- Joins a rubber-like foot to the lower end of a walking robot's leg tube.
- Datum: top face of the part, measured downward along the tube.
- Tube: carbon, 20 mm outside, 18 mm bore; it enters 40 mm and is glued. Its upper end is open.
- Foot: hard polyurethane, 34 mm across, with a spigot 26 mm across and 10 mm long, glued. Its shoulder meets this part 62 mm below the datum.
- Load: 120 N along the tube, and up to 18 N across the foot.
- It swings with the leg, so weight counts. Nothing should catch on obstacles.
- Six a year; indoor floor.

Two round parts of different size meet end to end, so this is a turned piece, bored from both ends. The tube's bore is 20.2 mm and 40 mm deep, and the foot's is 26.2 mm and 10.5 mm deep. The extra 0.5 mm makes the foot seat on its shoulder and not on the spigot's end.

Between the bores stays a web 11.5 mm thick with a 16 mm hole. The tube's end rests on the web's rim, so 120 N passes as about 2 MPa of pressure and the glue only has to hold the sleeve on. The hole saves weight and lets air escape up the tube when the foot is pushed in.

Outside, the sleeve is 24 mm across at 5 mm below its top, with 1.9 mm of wall round the tube, and widens smoothly to the foot's 34 mm, so nothing catches as the foot goes down. As it lifts, the top edge leads: at the full 24 mm it would stand 2 mm proud of the tube, and with only a 0.4 mm chamfer it could hook under an obstacle. So the top 5 mm taper to 21.4 mm, which leaves a rim 0.2 mm wide round the bore's lead-in, 0.7 mm proud of the tube. When the tube is glued in, a fillet of glue about 3 mm long must carry this ramp on down to the tube all round. 5052-H32 is ample at these loads.

The part in CadQuery (millimetres):

```python
"""Foot sleeve. z = 0 is its top face, and z runs down the tube toward the foot."""

import cadquery as cq

GLUE = 0.2
LEAD = 0.4  # lead-in chamfer of bores and shaft ends
TUBE_D = 20
SOCKET_DEPTH = 40
FOOT_SLEEVE_X, FOOT_X, FOOT_R = 579, 644, 17  # from the leg's joint above: top of the sleeve, centre of the foot's round end; and that end's radius
FOOT_SLEEVE_TOP_D, FOOT_SLEEVE_CONE, FOOT_SKIRT = 24, 44, 3
FOOT_SLEEVE_RIM_D, FOOT_SLEEVE_RAMP = 21.4, 5  # the top tapers toward the tube, so that it doesn't catch as the leg lifts; a fillet of glue does the rest
FOOT_SPIGOT_D, FOOT_SPIGOT_L, FOOT_SLEEVE_BORE = 26, 10, 16
FOOT_SLEEVE_L = FOOT_X - FOOT_SKIRT - FOOT_SLEEVE_X


def bore(body, face, d, depth):
    """Bores with a lead-in."""
    return body.faces(face).workplane().cskHole(d, d + 2 * LEAD, 90, depth)


FOOT_SLEEVE_PROFILE = [(0, 0), (FOOT_SLEEVE_RIM_D / 2, 0), (FOOT_SLEEVE_TOP_D / 2, FOOT_SLEEVE_RAMP), (FOOT_R, FOOT_SLEEVE_CONE),
                       (FOOT_R, FOOT_SLEEVE_L - LEAD), (FOOT_R - LEAD, FOOT_SLEEVE_L), (0, FOOT_SLEEVE_L)]
FOOT_SEAT_L = FOOT_SPIGOT_L + 0.5

sleeve = cq.Workplane("XZ").polyline(FOOT_SLEEVE_PROFILE).close().revolve(360, (0, 0), (0, 1))
sleeve = bore(sleeve, "<Z", TUBE_D + GLUE, SOCKET_DEPTH)
sleeve = bore(sleeve, ">Z", FOOT_SPIGOT_D + GLUE, FOOT_SEAT_L)
sleeve = sleeve.faces(">Z").workplane().hole(FOOT_SLEEVE_BORE)

result = sleeve
```
